Three gimbal joints share one output shaft, so we need 600 a year. Datum: the output face, z into the joint, mm.

The driven arm seats on the shaft in a 22.05 recess, 1 deep, with four M2 screws on a 16 circle. The housing round the output has a 22.6 bore. Two 10 x 15 x 4 bearings start at z = 4.3 and 23.7. Between them a motor rotor with a 10.02 bore is glued on. A nut, 3.5 high, clamps both inner rings and the rotor from behind.

Cables pass through the middle in a sleeve of 7.4 outside diameter.

The worst joint carries 6 N at 63 mm in front of the face, three times that in a hard landing, and 0.11 N m. Play would show in the zoomed picture. Some damp gets in.

The shaft must be hollow for the cables yet run in 10 mm bearings, so the wall is thin: 9.99 mm outside, 7.5 inside. The load is modest. At the front bearing 6 N x 69 mm gives 0.41 N m and 6 MPa, three times that on landing. I choose 42CrMo4 for its hard-wearing seats and for the fine thread, turned with the seats concentric and nickel-plated against damp.

The flange is 22 mm across and 3 mm thick, with through threads for the four M2 screws. Behind it an 11.4 mm collar bears on the inner ring only. The nut pulls ring, rotor and rear ring against it, so that neither ring can shift on the shaft.

The nut's thread is M10 x 0.5. So fine a thread is only 0.3 mm deep and leaves most of the 1.25 mm wall. A short relief of 9.3 mm diameter in front of the thread lets the nut reach the ring. The bore flares at the output end, so cables do not chafe.

CAD program (build123d, mm):

```python
"""Joint shaft."""

import math
from build123d import *

OUTPUT_D = 22
OUTPUT_T = 3
OUTPUT_SCREW_R = 8
SHAFT_D = 9.99
SHAFT_BORE = 7.5
SHAFT_END = 31
SHAFT_COLLAR_D = 11.4
BEARING_BORE = 10
BEARING_W = 4
FRONT_BEARING, REAR_BEARING = 4.3, 23.7
NUT_FROM = REAR_BEARING + BEARING_W


def polar(radius, angles):
    return [(radius * math.cos(math.radians(a)), radius * math.sin(math.radians(a))) for a in angles]


def diagonals(radius):
    return polar(radius, (45, 135, 225, 315))


def turned(outside, inside=(), plane=Plane.XZ):
    """The half section of a turned piece. Both lists hold (diameter, length) in rising length."""
    inside = inside or [(0, outside[0][1]), (0, outside[-1][1])]
    with BuildSketch(plane) as half:
        Polygon(*[(d / 2, t) for d, t in [*outside, *inside[::-1]]], align=None)
    return half.sketch


def rod(d, start, way, length):
    return Solid.make_cylinder(d / 2, length, Plane(start, z_dir=way))


SHAFT_RELIEF = (NUT_FROM - 0.7, NUT_FROM + 0.2)
SHAFT_OUTSIDE = [(OUTPUT_D - 0.6, 0), (OUTPUT_D, 0.3), (OUTPUT_D, OUTPUT_T), (SHAFT_COLLAR_D, OUTPUT_T), (SHAFT_COLLAR_D, FRONT_BEARING), (SHAFT_D, FRONT_BEARING), (SHAFT_D, SHAFT_RELIEF[0]),
                 (BEARING_BORE - 0.7, SHAFT_RELIEF[0]), (BEARING_BORE - 0.7, SHAFT_RELIEF[1]), (SHAFT_D, SHAFT_RELIEF[1]), (SHAFT_D, SHAFT_END - 0.4), (SHAFT_D - 0.8, SHAFT_END)]
SHAFT_INSIDE = [(SHAFT_BORE + 3, 0), (SHAFT_BORE, 1.5), (SHAFT_BORE, SHAFT_END)]

with BuildPart() as shaft:
    revolve(turned(SHAFT_OUTSIDE, SHAFT_INSIDE), Axis.Z)
    add([rod(2, (x, y, 0), (0, 0, 1), OUTPUT_T) for x, y in diagonals(OUTPUT_SCREW_R)], mode=Mode.SUBTRACT)

result = shaft.part
```
